A small desktop robot stands on a box made of two square plates held apart by four inner posts. This piece is the box's side walls. Datum: base centre at bench level, x to the rear, z up, mm.

- Floor plate: 152.4 square, corners R11.5, z 3 to 6.04.
- Top plate: 146 square, corners R8, z 51.24 to 56. Neither plate has screw holes for this piece.
- Rear wall: two snap-in rocker switches, bodies 19 x 12.7, catches 2.5 behind the panel's face, at y ±45, z 38; an 8 mm jack at y −22, z 38; a USB-B socket at y −6, z 18.1.
- +y wall: two 8 mm sockets at x −52 and −32, z 38; a 30 mm fan blowing in at x 44, z 31, M3 holes on a 24 square.
- Air leaves at the rear.
- Room: 180 square.
- 20 a year, no tooling money, dry indoor use.

Twenty a year with no tooling money rules out a mould, so I have it sintered in PA12. Powder also carries the inward ledge, which overhangs the wall by 7 mm, without supports.

The plates have no holes for me, so they trap the shell. The floor plate sits in a recess 3.04 mm deep, under four corner blocks. The top plate drops into a 146.6 mm pocket, flush with the rim, on a ledge 2.5 mm thick that reaches 3.5 mm under each edge. Both plates have 0.3 mm of play per side.

The shell is 158 mm square. Its walls are 2.5 mm, which is where the rockers' catches grip. Seven slots inside the fan's 28 mm circle let air in, and the fan's four screw holes are countersunk outside. Twelve upright slots, 2 x 12 mm, let the air out at the rear. The top outer edge is rounded to 4 mm.

CAD program (CadQuery, mm):

```python
"""Base shell. Clamped between the floor plate, under its corner blocks, and the top plate, on its ledge."""

import math
import cadquery as cq

PLATE = 3.04
TOP_PLATE = 4.76
CLEAR = {2.5: 2.9, 3: 3.4, 4: 4.5}
SINK = 2.24  # ISO 10642 head, times d
PCB = 1.6
BASE_SIDE, BASE_HEIGHT, BASE_CORNER, BASE_WALL = 158, 56, 14, 2.5
TOP_SIDE, TOP_CORNER, PLATE_PLAY = 146, 8, 0.3
FOOT_HEIGHT = 3
FLOOR_TOP, TOP_UNDER = FOOT_HEIGHT + PLATE, BASE_HEIGHT - TOP_PLATE
STANDOFF_LENGTH = 8
FAN_BORE = 28
FAN_HOLES = 24
FAN_X = 44
FAN_Z = 31
BOARD_Z = FOOT_HEIGHT + STANDOFF_LENGTH
PANEL_Z, ROCKERS_Y, JACK_Y, USB_Y, SOCKETS_X = 38, (-45, 45), -22, -6, (-52, -32)


def grid(length, width):
    return [(x * length / 2, y * width / 2) for x in (-1, 1) for y in (-1, 1)]


def on_sphere(radius, z):
    return math.sqrt(radius**2 - z**2), z


def rounded_block(side, corner, bottom, top):
    """A square block with rounded upright edges, from z = bottom to z = top."""
    return (
        cq.Workplane("XY", origin=(0, 0, bottom))
        .rect(side, side)
        .extrude(top - bottom)
        .edges("|Z")
        .fillet(corner)
    )


inside, half = BASE_SIDE - 2 * BASE_WALL, BASE_SIDE / 2
shell = (
    rounded_block(BASE_SIDE, BASE_CORNER, FOOT_HEIGHT, BASE_HEIGHT)
    .faces(">Z")
    .edges()
    .fillet(4)
    .cut(rounded_block(inside, BASE_CORNER - BASE_WALL, FOOT_HEIGHT, FLOOR_TOP))
    .cut(rounded_block(inside, BASE_CORNER + 4, FLOOR_TOP, FLOOR_TOP + 4))
    .cut(rounded_block(inside, BASE_CORNER - BASE_WALL, FLOOR_TOP + 4, TOP_UNDER - BASE_WALL))
    .cut(rounded_block(TOP_SIDE + 2 * PLATE_PLAY, TOP_CORNER + PLATE_PLAY, TOP_UNDER, BASE_HEIGHT))
    .cut(rounded_block(TOP_SIDE - 7, TOP_CORNER, TOP_UNDER - BASE_WALL, TOP_UNDER))
)

# rear panel
rear = (
    cq.Workplane("YZ", origin=(half, 0, 0))
    .pushPoints([(y, PANEL_Z) for y in ROCKERS_Y])
    .rect(19.2, 12.9)  # 21 x 15 rocker switch
    .pushPoints([(JACK_Y, PANEL_Z)])
    .circle(8.2 / 2)
    .pushPoints([(y + 5 * (i - 2.5), 21) for y in (-40, 30) for i in range(6)])
    .slot2D(12, 2, 90)
    .extrude(-BASE_WALL)
)
usb = (
    cq.Workplane("YZ", origin=(half - BASE_WALL, USB_Y, BOARD_Z + PCB + 5.5))
    .rect(13.5, 12.5)
    .extrude(BASE_WALL)
    .edges("|X")
    .fillet(1)  # USB type B
)
shell = shell.cut(rear).cut(usb)

# +y wall: the two 8 mm sockets
side = (
    cq.Workplane("XZ", origin=(0, half, 0))
    .pushPoints([(x, PANEL_Z) for x in SOCKETS_X])
    .circle(8.2 / 2)
)
for rise in range(-12, 13, 4):  # the fan's inlet
    side = side.pushPoints([(FAN_X, FAN_Z + rise)]).slot2D(2 * on_sphere(FAN_BORE / 2, rise)[0] - 2, 2.6)
shell = shell.cut(side.extrude(BASE_WALL))

result = (
    shell.copyWorkplane(cq.Workplane("ZX", origin=(FAN_X, half, FAN_Z)))
    .pushPoints(grid(FAN_HOLES, FAN_HOLES))
    .cskHole(CLEAR[3], SINK * 3, 90, depth=BASE_WALL)
)
```
